- Holds an action camera on a stabiliser's pitch motor. It goes in from behind without tools. 50 a year.
- Camera: 60 wide, 42 high, 30 deep, 100 g. Datum: its lower front corner away from the motor; x back, y towards the motor, z up.
- Lens: 20 mm across at y 14.6, z 29.4, 10.5 proud. Display and button: y 37 to 53, z 8 to 37. Shutter: on top at x 13, y 47.6. Ports: on the side y 0.
- Motor: axis along y at x 11.5, z 18.4; face at y 70.1; four M3 threads on a 12 mm circle, 4 deep; a 3 mm shaft stub stands 2 proud in the middle. A notched cup round it needs a lug, 14.3 to 17.5 mm from the axis, 14° wide and reaching 3.5 past the motor's face, to stop the swing.
- Electronics tray: closes the underside at z 0. Three 2.2 mm thread-forming screws come up through it, 5 mm into the cage, at x -3.6, y 0.3 and 62.7, and at x 23.5, y 62.7. Two motor plugs, 7.8 wide, lie in open troughs in its edge at the motor, at x 4.5 and 14.5; the cage shuts them.
- Sensor board: on top, two M2 holes at x 10.75, y 6.1 and 24.1. Its screws come from below and end in a cover over it, 27.5 by 29, whose foot starts at y 0.6.
- Load: 20 N down on the top edge beside the motor.

The camera enters from behind, so the back stays open and two clips hold it. Each reaches 2 mm behind the camera on an arm 30 mm long and 2.6 thick. Springing 2 mm strains it by 3 × 2.6 × 2 / (2 × 30²) = 0.9 %, which ABS takes if it bends along the layers. Printing roof down gives that. Supports are needed under the arm of the clip at the motor and under the motor's wall, which both start over 0.8 mm slits, and under the clips' ends, the boss and the stop lug. The slits must be cleared afterwards, or that clip can't spring.

The pocket has 0.3 mm of room each side. A rib in front carries a foam pad that pushes the camera against the clips.

The wall at the motor is 5.3 mm thick, with a 22 mm boss out to the motor's face and the stop lug beside it. M3 × 12 screws go in from inside. Two windows in the opposite wall free the camera's ports and let a key reach all four screws.

A hood stands 4.5 mm out round the lens, 1 mm past the glass, and flares for a wide view. Openings in front and roof free display and shutter. The sensor's screws are sunk into the roof from below, clear of the camera.

The part in build123d (millimetres):

```python
"""Camera cage. The brief's datum, the camera's corner, lies at x 7, y 2.9, z 11.6 here; the axes run the same way."""

import math
from build123d import *

LEAD_IN = 0.4  # chamfer at the mouths of seats and bores
PLAY = 0.3  # between a printed pocket and what lies in it
M3_CLEAR, M3_SINK, M2_CLEAR, M2_SINK = 3.4, 6.8, 2.4, 4.6
TAPPING_PILOT = 1.8
MOTOR_D = 28
MOTOR_L = 23
SHAFT_D, SHAFT_OUT = 3, 2  # the shaft's stub pilots the bell
BELL_HOLES = [(12 / 2 * math.cos(math.radians(a)), 12 / 2 * math.sin(math.radians(a))) for a in (45, 135, 225, 315)]
THREAD_IN = 3.5  # how far a screw enters a motor
CUP_FLOOR = 1.5
CUP_GAP = 1
STOP_HALF = 7
STOP_OUT = 17.5
STOP_H = 2.5
CAMERA_D = 30
CAMERA_W = 60
CAMERA_X = 7
LENS_Y, LENS_Z, LENS_D = 17.5, 41, 20
TRAY_X0 = -9
TRAY_X1 = 45.5
TRAY_H = 11.6
TRAY_END = 5.7
CAGE_D, CAGE_W, CAGE_TOP, CAGE_ROOF, CAGE_FRONT, CAGE_NEAR = 33.5, 68.5, 56.6, 2.6, 3, 2.6
CAMERA_Y = CAGE_NEAR + PLAY
CAGE_FAR = CAMERA_Y + CAMERA_W + PLAY  # inner face of the motor's wall
HOOD_OUT, HOOD_W, HOOD_R = 4.5, 30, 7
ROOF_WINDOW = (6, 30, 36, 59)  # x0, x1, y0, y1
SIDE_WINDOWS, SIDE_WINDOW_Z = ((8, 15.5), (19.5, 29)), (19, 49.5)
FRONT_WINDOW = (35, 60, 17, 50)  # y0, y1, z0, z1
BOSS_D = 22
CLIP_H, CLIP_L, NEAR_CLIP_Z, FAR_CLIP_Z, CLIP_BARB = 6, 4, 36, 45, 2
CLIP_ROOT, CLIP_SLIT = 7.5, 0.8  # each clip springs 2 mm on an arm 30 long: 0.9 % of strain
CUSHION_X = 5
CUSHION_Y = 31.7
CUSHION_Z = 39
CUSHION_W = 6
CUSHION_H = 26
TRAY_SCREWS = [(3.4, 3.2), (3.4, 65.6), (30.5, 65.6)]
LIP_H = 1.5
COVER_X = 17.75
COVER_Y = 18
BOARD_T = 1.6
SENSOR_HOLES = [(0, -9), (0, 9)]
BOARD_Z = 4
BOARD_X = (TRAY_X0 + TRAY_X1) / 2
MOTOR_HEADERS = [(-6.75, 20.5), (3.25, 20.5)]  # pitch, roll
SERVO_PLUG_W = 7.8
SERVO_PLUG_H = 2.6
TRAY_FAR = CAMERA_Y + CAMERA_W - 2
PLUG_BAY_Y = 65
ARM_SIDE = 51.5
PITCH_X, ROLL_Y, PITCH_Z = 18.5, 46, 30  # each axis runs by the centre of mass of what it carries, camera included
PITCH_BASE = ARM_SIDE - CUP_FLOOR
BOSS_Y = ROLL_Y + PITCH_BASE - MOTOR_L
BELL_SCREW_LONG = 12
PITCH_BELL = Plane((PITCH_X, BOSS_Y, PITCH_Z), x_dir=(1, 0, 0), z_dir=(0, -1, 0))


def block(x0, x1, y0, y1, z0, z1, mode=Mode.ADD):
    """A box between three pairs of faces, in the part that is being built."""
    with Locations(((x0 + x1) / 2, (y0 + y1) / 2, (z0 + z1) / 2)):
        Box(abs(x1 - x0), abs(y1 - y0), abs(z1 - z0), mode=mode)


def window(a0, a1, b0, b1, radius):
    """A rounded rectangle between two pairs of edges."""
    with BuildSketch(mode=Mode.PRIVATE) as opening:
        with Locations(((a0 + a1) / 2, (b0 + b1) / 2)):
            RectangleRounded(a1 - a0, b1 - b0, radius)
    return opening.sketch


def side(y):
    """The plane across the product at y; it is drawn in x and z, and faces -y."""
    return Plane.XZ.offset(-y)


def sector(inner, outer, half):
    """The part of a ring that lies within half degrees of +x."""
    with BuildSketch(mode=Mode.PRIVATE) as part:
        Circle(outer)
        Circle(inner, mode=Mode.SUBTRACT)
        Polygon((0, 0), *[(2 * outer * math.cos(math.radians(a)), 2 * outer * math.sin(math.radians(a))) for a in (-half, 0, half)], align=None, mode=Mode.INTERSECT)
    return part.sketch


def stop_lug(bell):
    """Stands on the link that a motor drives, beside the bell whose face is that plane."""
    with BuildPart(mode=Mode.PRIVATE) as lug:
        with BuildSketch(bell):
            add(sector(MOTOR_D / 2 + PLAY, STOP_OUT, STOP_HALF))
        extrude(amount=-CUP_GAP - STOP_H)
    return lug.part


roof, back = CAGE_TOP - CAGE_ROOF, CAMERA_X + CAMERA_D + 0.1
with BuildPart() as cage:
    with BuildSketch(Plane.YZ):
        with Locations((CAGE_W / 2, (TRAY_H + CAGE_TOP) / 2)):
            wall = Rectangle(CAGE_W, CAGE_TOP - TRAY_H)
        chamfer(wall.vertices().group_by(Axis.Y)[-1], 0.8)
    extrude(amount=CAGE_D)
    with BuildSketch(Plane.YZ):  # lens hood
        with Locations((LENS_Y, CAGE_TOP - HOOD_W / 2)):
            RectangleRounded(HOOD_W, HOOD_W, HOOD_R)
    extrude(amount=-HOOD_OUT)
    chamfer(cage.faces().sort_by(Axis.X)[0].edges(), 0.6)
    with BuildSketch(Plane.XY.offset(TRAY_H)):  # camera pocket; the two front posts stop the camera; the tray's screws enter the near post and, twice, the motor's wall
        post = CAMERA_X - 0.2
        Polygon((CAGE_D, CAGE_NEAR), (post, CAGE_NEAR), (post, post - 0.6), (CAGE_FRONT, post - 0.6), (CAGE_FRONT, CAGE_FAR - 2), (post, CAGE_FAR - 2), (post, CAGE_FAR), (CAGE_D, CAGE_FAR), align=None)
    extrude(amount=roof - TRAY_H, mode=Mode.SUBTRACT)
    with BuildSketch(Plane.XY.offset(roof)):  # over the shutter button
        add(window(*ROOF_WINDOW, 2))
    extrude(amount=CAGE_ROOF, mode=Mode.SUBTRACT)
    with BuildSketch(side(0)):  # over the camera's ports
        for x0, x1 in SIDE_WINDOWS:
            add(window(x0, x1, *SIDE_WINDOW_Z, 2.5))
    extrude(amount=-CAGE_NEAR, mode=Mode.SUBTRACT)
    with BuildSketch(Plane.YZ.offset(CAGE_FRONT)):  # lens and display openings
        add(window(*FRONT_WINDOW, 3))
        with Locations((LENS_Y, LENS_Z)):
            Circle(LENS_D / 2 + 1)
    extrude(amount=-CAGE_FRONT - HOOD_OUT, mode=Mode.SUBTRACT)
    with Locations(Plane((-HOOD_OUT, LENS_Y, LENS_Z), z_dir=(-1, 0, 0))):  # flared for the wide-angle lens
        CounterSinkHole(LENS_D / 2, LENS_D / 2 + 3, HOOD_OUT, 90)
    block(CAGE_FRONT, CUSHION_X, CUSHION_Y - CUSHION_W / 2, CUSHION_Y + CUSHION_W / 2, CUSHION_Z - CUSHION_H / 2, roof)  # rib for the camera's pad
    with BuildSketch(PITCH_BELL):  # seat of the pitch motor's bell
        Circle(BOSS_D / 2)
        add(sector(BOSS_D / 4, STOP_OUT, STOP_HALF))
    extrude(amount=BOSS_Y - CAGE_W + 1)
    add(stop_lug(PITCH_BELL))
    with Locations(PITCH_BELL.reverse()):
        CounterSinkHole((SHAFT_D + PLAY) / 2, (SHAFT_D + PLAY) / 2 + LEAD_IN, SHAFT_OUT + 1, 90)
    with Locations(PITCH_BELL.offset(BELL_SCREW_LONG - THREAD_IN)):
        with Locations(*BELL_HOLES):
            CounterSinkHole(M3_CLEAR / 2, M3_SINK / 2, BELL_SCREW_LONG, 90)
    for z in (FAR_CLIP_Z - CLIP_SLIT, FAR_CLIP_Z + CLIP_H):  # slits that free the far clip's arm
        block(CLIP_ROOT, CAGE_D, CAGE_FAR, CAGE_W, z, z + CLIP_SLIT, Mode.SUBTRACT)
    block(CLIP_ROOT, CAGE_D, CAGE_FAR + CAGE_NEAR, CAGE_W, FAR_CLIP_Z, FAR_CLIP_Z + CLIP_H, Mode.SUBTRACT)
    block(CLIP_ROOT, CAGE_D, CAGE_NEAR, CAGE_NEAR + CLIP_SLIT, roof, CAGE_TOP, Mode.SUBTRACT)  # along the sensor cover's foot: the whole near wall is its clip's arm
    for z, face, out in ((NEAR_CLIP_Z, CAGE_NEAR, -1), (FAR_CLIP_Z, CAGE_FAR, 1)):  # clips behind the camera, each with a thumb lug
        barb, neck, lug = face - out * (PLAY + CLIP_BARB), face + out * CAGE_NEAR, face + out * 4.5
        with BuildSketch(Plane.XY.offset(z)):
            outline = [(CAGE_D, face), (back, face), (back, barb), (back + 0.8, barb), (back + CLIP_L, face), (back + CLIP_L, lug), (back, lug), (back, neck), (CAGE_D, neck)]
            Polygon(*outline[::out], align=None)
        extrude(amount=CLIP_H)
    with Locations(Plane.XY.offset(TRAY_H).reverse()):
        with Locations(*[(x, -y) for x, y in TRAY_SCREWS]):
            Hole(TAPPING_PILOT / 2, 7)
    block(0, CAGE_FRONT, TRAY_END + PLAY / 2, TRAY_FAR - PLAY / 2, TRAY_H - LIP_H, TRAY_H)  # a lip and two tongues locate the tray; the tongues shut the motor plugs' troughs
    for x, y in MOTOR_HEADERS:
        block(BOARD_X + x - SERVO_PLUG_W / 2, BOARD_X + x + SERVO_PLUG_W / 2, CAGE_FAR, PLUG_BAY_Y, BOARD_Z + BOARD_T + SERVO_PLUG_H + PLAY, TRAY_H)
    with Locations(Plane.XY.offset(roof).reverse()):
        with Locations(*[(COVER_X + x, -COVER_Y - y) for x, y in SENSOR_HOLES]):
            CounterSinkHole(M2_CLEAR / 2, M2_SINK / 2, CAGE_ROOF, 90)

result = cage.part
```
